- Keeps a pivot pin from sliding out of a scissor lift's joint.
- The pin is 29.95 mm in diameter. Its flat end stands 0.25 mm proud of the joint's face and has an M10 thread on its axis.
- Depending on the joint, that face is a 49.8 mm steel hub with a 36 mm bronze bush in it, or a steel lug with a 30.25 mm hole.
- A lock washer of 21 mm outside diameter goes under the bolt's head.
- It must not reach past the hub's edge, where there is a weld.
- Force along the pin: 500 N. The joint turns slowly beside it.
- Sixteen per lift, so 320 a year. Painted machine, indoors.

The outside diameter has to pass the bush and stop before the weld, so it lies between 36 and 49.8 mm. At 44 mm the washer overlaps the steel hub by about 3.5 mm all round, and a lug's chamfered hole by about 6 mm. The push lands on steel, and the bush cannot creep out either.

It clamps on the pin's end, not on the joint, so the 0.25 mm of play stays. The hole is 11 mm, a normal clearance for M10. At 5 mm thick it stays flat under the bolt, and 500 N at its rim is a light load.

A stock washer this wide and thick with an M10 hole is hard to find. Laser-cut from S235 plate it needs no tool, and the small discs nest between larger parts. Tumbling takes the burr off the edge that faces the turning hub.

The part in OpenSCAD (millimetres):

```openscad
// End washer.

$fn = 96;

CLEAR_10 = 11;      // clearance hole for M10
END_WASHER_D = 44;
END_WASHER_T = 5;
eps = 0.01;

// A ring that stands on z = 0.
module ring(bore, outside, length) {
    difference() {
        cylinder(d = outside, h = length);
        translate([0, 0, -eps])
            cylinder(d = bore, h = length + 2 * eps);
    }
}

ring(CLEAR_10, END_WASHER_D, END_WASHER_T);
```
